Please design the outlet-side half of a portable chiller's housing. Datum: middle plane x = 0, rear y = 0, floor z = 0; the body bows out to x = 87.5.

- Base flange at x = 81.5: M3 screws at z 14, y 45, 143 and 246; one more through the rear flange, at y 1.9, at x 26.
- M3 side screws into neighbours' threads at x 77.5, (y, z): cover (174, 317.5), kick panel (292.5, 100), bezel (287, 261) and (216, 317).
- Cover screw from above at (66, 53, 329).
- The other half's 2.9 mm tapping screw arrives at the seam at (19, 177).
- Two 120 mm fans end at x = 73.5, centred on y 148, z 100 and 222. Their foam seal, 129 x 250 x 4, must be squeezed all round.
- Flush grille, 149 x 263 x 2.9, from z 34, six M3 screws.
- Fingers reach under the grip down to z 311 and forward to y 197.
- Rear label, 73 x 97.
- A separate front strip, 30 wide on the middle plane, fills the front from the kick panel's top at z 105 up to the bezel.
- The cover's trough comes out through the rear wall from z 287 up, 93 wide there and wider above.

Carrying puts 165 N upward on the cover's side screw. Mains equipment inside; 3,000 a year.

One piece has to be wall, air collar and half of the finger pocket, so I mould it in flame-retardant PC-ABS. It is pulled sideways, with a 3 mm wall and about 1 degree of draft on the collar and bosses. The label's recess and the rear screw's hole lie across that pull, so the mould needs a slide at the rear; the 4 mm hole for the cover screw's insert is drilled from above.

The collar's mouth is 125.4 x 246.4 mm, so it squeezes the 129 x 250 seal round its whole rim and exhaust can't return to the housing. Outside it, a 2.6 mm ledge carries the grille flush with the bowed skin, with six bosses for brass inserts.

The pocket's walls grow from 1.6 mm at the seam to about 3.1 mm at the side, which gives them draft and puts the thickness where they join the skin. The side screws sit in 9.6 mm bosses, counterbored 6.4 mm so that their heads stay below the surface.

A tube runs from the side wall to the seam to receive the other half's screw. It is bored out from the side to within 8 mm of the seam, which avoids a thick solid post. The label lies in a shallow recess, with the wall thickened behind it.

CAD program (CadQuery, mm):

```python
"""Fan shell."""

from math import radians, sqrt, tan
import cadquery as cq

X, Y, Z = cq.Vector(1, 0, 0), cq.Vector(0, 1, 0), cq.Vector(0, 0, 1)
SIDES = (-1, 1)
WALL, GAP, SEAM, DRAFT = 3, 0.3, 0.5, 1
HALF_W, BOW_R, BOW_Z = 87.5, 1760, 186
BASE_Z, FOOT_X, FOOT_Z, FOOT_TOP = 4, 84.5, 22, 32
RIM_X, TOP_R, TOP_Y, TOP_Z = 86, 1150, 145, 334
REAR_FOOT_Y, REAR_BOW, REAR_FLARE = -2, [(3, FOOT_TOP), (1, 140), (9, 311)], (-4, 380)
FRONT = [(302, -20), (309.5, 106), (293.5, 130), (293.5, 241), (316.5, 283), (316.5, 380)]
REAR_CROWN, FRONT_CROWN = (0, 1.2, 3), (7.5, 0, 7.5)
NOTCH_Z, NOTCH_X, NOTCH_LEAN = 286.5, 46.5, 13.5
KICK_TOP, STRIP_X = 105, 15
PANEL = cq.Plane((0, 298, 262), (-1, 0, 0), (0, 1, -1))  # cross section: y out of the panel, z down its slope
BEZEL_CROWN = 8
BEZEL_R = 750
GRIP_Y = 158
POCKET_Z = 311
POCKET_Y = 198
POCKET_R = 10
LUG_X = 77.5
PILOT = 2.4
INSERT_D = 4
GRIP_LUG, KICK_LUG, BEZEL_LUGS = (174, 317.5), (292.5, 100), [(7, -8.5), (96.5, -19)]
SHOULDER_X, SHOULDER_Y, SHOULDER_Z = 66, 53, 329
TUBE = (19, 177)
FOOT_SCREW_Z = 14
FOOT_SCREW_YS = (45, 143, 246)
REAR_SCREW_X = 26
GRILLE_W, GRILLE_T, GRILLE_Z, GRILLE_TOP, GRILLE_ARCH = 149, 2.9, 34, 292, 5
GRILLE_SCREWS = [(s * u, z) for u, z in ((67, 59), (70, 171), (67, 281)) for s in SIDES]
LABEL = cq.Plane(
    cq.Location((41, 3.6, 84), (1, 0, 0), 1)
    * cq.Location((0, 0, 0), (0, 0, 1), 2)
    * cq.Location((0, 0, 0), (1, 0, 0), 90)
)
LABEL_W, LABEL_H = 73, 97
CORE = cq.Vector(-20, 148, 161)
AIR_W = 125
AIR_H = 246
COLLAR_X = 71
BASE_REAR = 1.9


def block(x0, x1, y0, y1, z0, z1):
    return cq.Workplane("XY", origin=(x0, y0, z0)).box(x1 - x0, y1 - y0, z1 - z0, centered=False)


def rod(at, way, d, length, draft=0):
    """A pin, boss or hole that narrows along its way by the draft."""
    if draft:
        solid = cq.Solid.makeCone(d / 2, d / 2 - length * tan(radians(draft)), length, cq.Vector(at), way)
    else:
        solid = cq.Solid.makeCylinder(d / 2, length, cq.Vector(at), way)
    return cq.Workplane(obj=solid)


def prism(plane, points, start, end):
    return cq.Workplane(plane).workplane(offset=start).polyline(points).close().extrude(end - start)


def pad(plane, w, h, r, length, draft):
    """A rounded rectangle that narrows from its plane by the draft."""
    less = length * tan(radians(draft))
    sections = [
        cq.Sketch()
        .rect(w - 2 * inset, h - 2 * inset)
        .vertices()
        .fillet(max(r - inset, 0.5))
        .moved(cq.Location(cq.Vector(0, 0, height)))
        for height, inset in ((0, 0), (length, less))
    ]
    return cq.Workplane(plane).placeSketch(*sections).loft(ruled=True)


def facing_x(x, y, z):
    return cq.Plane((x, y, z), (0, 1, 0), (1, 0, 0))


def side_x(z, depth=0):
    return HALF_W - BOW_R + sqrt((BOW_R - depth) ** 2 - (z - BOW_Z) ** 2)


def barrel(depth):
    """The bowed side with its foot."""
    knee = FOOT_TOP - depth / 6
    return (
        cq.Workplane("XZ", origin=(0, 340, 0))
        .moveTo(side_x(knee, depth), knee)
        .threePointArc((side_x(BOW_Z, depth), BOW_Z), (side_x(370, depth), 370))
        .lineTo(0, 370)
        .lineTo(0, -10)
        .lineTo(FOOT_X - depth, -10)
        .lineTo(FOOT_X - depth, FOOT_Z - depth / 6)
        .close()
        .extrude(370)
    )


def crowned(outline, depth, places):
    """An outline, moved in by the depth and lofted across the body."""
    if depth:
        outline = outline.offset2D(-depth, "intersection")[0]
    wires = [outline.moved(cq.Location(cq.Vector(x, y, 0))) for x, y in places]
    return cq.Workplane(obj=cq.Solid.makeLoft(wires))


def rear(depth):
    outline = (
        cq.Workplane("YZ")
        .moveTo(*REAR_BOW[0])
        .threePointArc(REAR_BOW[1], REAR_BOW[2])
        .lineTo(*REAR_FLARE)
        .lineTo(360, 380)
        .lineTo(360, -20)
        .lineTo(REAR_FOOT_Y, -20)
        .lineTo(REAR_FOOT_Y, FOOT_Z)
        .close()
        .val()
    )
    return crowned(outline, depth, zip((-1, 45, 91), REAR_CROWN))


def front(depth):
    points = [cq.Vector(0, y, z) for y, z in [*FRONT, (-50, 380), (-50, -20)]]
    outline = cq.Wire.makePolygon(points, close=True)
    return crowned(outline, depth, [(x, -y) for x, y in zip((-90, 0, 90), FRONT_CROWN)])


def arched(points):
    """A cross section, measured from the shells' rim, swept along the arch of the top."""
    return (
        cq.Workplane("XZ", origin=(0, TOP_Y, TOP_Z))
        .polyline(points)
        .close()
        .revolve(20, (0, -TOP_R, 0), (1, -TOP_R, 0))
        .rotate((0, TOP_Y, TOP_Z - TOP_R), (1, TOP_Y, TOP_Z - TOP_R), -10)
    )


def over_rim(lift):
    return arched([(-RIM_X - 25, lift - 3), (-55, lift + 3.7), (55, lift + 3.7), (RIM_X + 25, lift - 3), (RIM_X + 25, 70), (-RIM_X - 25, 70)])


def over_bezel(depth):
    """All above the bezel's crowned face, on the sloping panel."""
    start, middle, end = [(x, BEZEL_CROWN - BEZEL_R + sqrt((BEZEL_R - depth) ** 2 - x * x)) for x in (-125, 0, 125)]
    return (
        cq.Workplane(PANEL)
        .workplane(offset=-180)
        .moveTo(*start)
        .threePointArc(middle, end)
        .lineTo(125, 150)
        .lineTo(-125, 150)
        .close()
        .extrude(240)
    )


def sole(reach):
    """All under a shell's drafted lower edge."""
    return prism("XZ", [(-1, -20), (reach, -20), (reach, BASE_Z + 0.8 - reach / 100), (-1, BASE_Z + 0.81)], -330, 30)


def notch():
    """Where the cover's trough comes through a shell's rear wall."""
    return prism("XZ", [(-1, NOTCH_Z - 0.5), (NOTCH_X, NOTCH_Z), (NOTCH_X + 80 * tan(radians(NOTCH_LEAN)), NOTCH_Z + 80), (-1, NOTCH_Z + 80)], -20, 30)


def skin(depth):
    """Half of the body, flared along the top and along the sloping panel."""
    flare = [(40, 10), (RIM_X + 2 - depth, 10), (RIM_X - 7 - depth, -35), (40, -35)]
    return (
        barrel(depth)
        .union(arched(flare))
        .union(prism(PANEL, [(-x, w) for x, w in flare], -135, 40))
        .intersect(rear(depth))
        .intersect(front(depth))
    )


def grille_outline(grow):
    half, top = GRILLE_W / 2 + grow, GRILLE_TOP + grow
    return (
        cq.Workplane("YZ", origin=(60, CORE.y, 0))
        .moveTo(half, top)
        .threePointArc((0, top + GRILLE_ARCH), (-half, top))
        .lineTo(-half, GRILLE_Z - grow)
        .lineTo(half, GRILLE_Z - grow)
        .close()
        .extrude(35)
        .edges("|X")
        .fillet(3 + grow)
    )


def finger_pocket():
    wires = []
    for x, t in ((GAP, 1.6), (90, 3.3)):
        y0, y1, z0, z1 = GRIP_Y - t / 2, POCKET_Y, POCKET_Z - 2, 330 + t / 2
        wires.append(
            cq.Workplane("YZ", origin=(x, 0, 0))
            .moveTo(y0, z0 - t / 2)
            .lineTo(y1 - POCKET_R, z0 - t / 2)
            .tangentArcPoint((y1 + t / 2, z0 + POCKET_R), relative=False)
            .lineTo(y1 + t / 2, z1)
            .lineTo(y1 - t / 2, z1)
            .lineTo(y1 - t / 2, z0 + POCKET_R)
            .tangentArcPoint((y1 - POCKET_R, z0 + t / 2), relative=False)
            .lineTo(y0, z0 + t / 2)
            .close()
            .val()
        )
    return cq.Workplane(obj=cq.Solid.makeLoft(wires, True))


def countersink(at, way, d):
    return (
        cq.Workplane(cq.Plane(at, Z, Z.cross(way)))
        .polyline([(0, 1), (d, 1), (d, 0), (d / 2 + 0.3, 0.3 - d / 2), (d / 2 + 0.3, -WALL - 0.5), (0, -WALL - 0.5)])
        .close()
        .revolve(360, (0, 0, 0), (0, 1, 0))
    )


SHELL_SCREWS = [GRIP_LUG, KICK_LUG, *[PANEL.toWorldCoords((0, w, -v)).toTuple()[1:] for v, w in BEZEL_LUGS]]


def shell():
    """What both shells share, drawn on the +x side."""
    ledge = grille_outline(WALL).cut(barrel(2 * WALL - 0.5))
    ledge = ledge.union(pad(facing_x(COLLAR_X, CORE.y, CORE.z), AIR_W + 4.4, AIR_H + 4.4, 4.2, 17, -DRAFT))  # air collar
    for u, z in GRILLE_SCREWS:
        ledge = ledge.union(rod((side_x(z) - 9, CORE.y + u, z), X, 8, 9.5, -DRAFT))

    inside = finger_pocket().union(ledge)  # finger pocket under the grip
    for y, z in SHELL_SCREWS:
        inside = inside.union(rod((LUG_X, y, z), X, 9.6, 12, -DRAFT))
    inside = inside.union(rod((0, *TUBE), X, 9.6, 90, -0.55))
    inside = inside.union(pad(facing_x(SHOULDER_X - 5, SHOULDER_Y, SHOULDER_Z - 2.05), 12, 3.9, 1, 28, -0.55))
    for z in (150, 220):  # ribs that back the front strip
        inside = inside.union(pad(facing_x(STRIP_X + 1, 287, z), 16, 1.3, 0.6, 74, -0.55))
    inside = inside.cut(prism("XY", [(0, 287.8), (STRIP_X + 7, 288), (STRIP_X + 7, 300), (0, 300)], 140, 230))
    inside = inside.intersect(skin(WALL / 2))

    kick_room = prism("XZ", [(-1, 0), (95, 0), (95, KICK_TOP + 0.95), (-1, KICK_TOP + 0.05)], -320, -285).cut(front(WALL + 0.8))
    recess = grille_outline(GAP).cut(barrel(GRILLE_T))

    body = (
        skin(0)
        .cut(skin(WALL))
        .cut(block(-1, SEAM, -10, 14, -20, 380).cut(rear(WALL / 2)))
        .union(inside)
        .cut(sole(95))
        .cut(over_rim(0))
        .cut(over_bezel(WALL + GAP))
        .cut(notch())
        .cut(block(-1, STRIP_X + GAP, 270, 330, 0, 300))
        .cut(kick_room)
        .cut(recess)
        .cut(pad(facing_x(COLLAR_X - 2, CORE.y, CORE.z), AIR_W + 0.4, AIR_H + 0.4, 2.2, 20, -DRAFT))
    )
    for u, z in GRILLE_SCREWS:
        body = body.cut(rod((side_x(z) - 9.5, CORE.y + u, z), X, INSERT_D, 9))
    for y, z in SHELL_SCREWS:
        body = body.cut(rod((LUG_X + 2.5, y, z), X, 6.4, 10, -DRAFT))
        body = body.cut(rod((LUG_X - 1, y, z), X, 3.4, 4))
    body = body.cut(rod((SHOULDER_X, SHOULDER_Y, SHOULDER_Z + 1), -Z, INSERT_D, 6))
    for y in FOOT_SCREW_YS:
        body = body.cut(countersink((FOOT_X, y, FOOT_SCREW_Z), X, 3))
    return body.cut(countersink((REAR_SCREW_X, BASE_REAR - WALL, FOOT_SCREW_Z), -Y, 3))


# keeps the wall behind the label
label_back = prism(LABEL, [(-38.5, -49.8), (50, -50.8), (50, 50.8), (-38.5, 49.8)], -2.7, 0).intersect(skin(WALL / 2))

result = (
    shell()
    .union(label_back)
    .cut(rod((8, *TUBE), X, 6.2, 85, -0.55))
    .cut(rod((0, *TUBE), X, PILOT, 9, 0.55))
    .cut(pad(LABEL, LABEL_W + 1, LABEL_H + 1, 4.5, 3, -3))
)
```
